- Joins a removable handle to the axle of a trailer dolly.
- Datum: the axle's centre, x rearward along the handle.
- Axle: 27 mm tube running crosswise, welded to this part.
- Handle side: a channel 37 mm wide and 33 mm deep, open downward, starting at x = 32. Its flat top is level with the top of the axle. Two M10 bolts at x = 52 and 84 hold it from above.
- The channel's sides must be guided, as the handle is also swung sideways to steer. Both pieces are coated.
- Loads through the bolts: 3.4 kN along the handle and 1.6 kN across it, up and down; no set at 1.5 times.
- Wet yards; 30,000 a year.

A channel open downward does both jobs: its web rests on the axle and on the handle's channel, and its sides guide that channel. The inside is 38 mm wide, 0.5 mm play a side for the coats, so the outside is 44 mm at 3 mm thickness.

The across load gives 133 N m at the rear bolt, about 65 MPa in this section, so S235 is enough.

It runs from x = −22 to 100 and is 40 mm deep. That leaves 9.7 mm of side wall under the axle hole.

A progressive die makes it. Because the web touches the axle, each 27.6 mm hole reaches up into the bend. An 18 mm wide relief carries it right through, so that bending can't pull the hole out of shape. The weld fills the relief.

The model, in CadQuery:

```python
"""Bracket. Its top is on z = 0, 16.5 mm above the axle's centre; x is as in the brief."""

import cadquery as cq

PLAY = 0.5
HOLE = {8: 9, 10: 11, 12: 13.5, 18: 20}  # clearance holes by thread (ISO 273)
AXLE_D = 27
AXLE_HOLE = AXLE_D + 0.6
HANDLE_W = 30
CHANNEL_T, CHANNEL_BEND = 3, 3
BRACKET_TOP, BRACKET_FROM, BRACKET_TO = AXLE_D / 2 + CHANNEL_T, -22, 100  # its web lies on the axle
BRACKET_H = 40
RELIEF_W, RELIEF_IN = 18, 8  # each axle hole runs out through the bend, this far from the side; the weld fills it
CONNECTOR_W = HANDLE_W + 2 * (PLAY + CHANNEL_T)
BRACKET_W = CONNECTOR_W + 2 * (PLAY + CHANNEL_T)
BRACKET_BOLTS = (52, 84)


def rounded_bar(width, top, bottom, start, end, radius):
    """A bar along x with its two upper edges rounded."""
    return (
        cq.Workplane("YZ", origin=(start, 0, 0))
        .center(0, (top + bottom) / 2)
        .rect(width, top - bottom)
        .extrude(end - start)
        .edges("|X and >Z")
        .fillet(radius)
    )


def channel(width, height, start, end, bolts):
    """Open downward, its top on z = 0."""
    outside = rounded_bar(width, 0, -height, start, end, CHANNEL_BEND + CHANNEL_T)
    inside = rounded_bar(width - 2 * CHANNEL_T, -CHANNEL_T, -height, start, end, CHANNEL_BEND)
    return (
        outside.cut(inside)
        .copyWorkplane(cq.Workplane("XY"))
        .pushPoints([(x, 0) for x in bolts])
        .hole(HOLE[10])
    )


relief = (
    cq.Workplane("XZ", origin=(0, -BRACKET_W / 2, 0))
    .rect(RELIEF_W, 2 * BRACKET_TOP)
    .extrude(-RELIEF_IN)
    .moveTo(0, -BRACKET_TOP)
    .circle(AXLE_HOLE / 2)
    .extrude(-RELIEF_IN)
)

bracket = (
    channel(BRACKET_W, BRACKET_H, BRACKET_FROM, BRACKET_TO, BRACKET_BOLTS)
    .cut(relief)
    .cut(relief.mirror("XZ"))
)

result = bracket
```
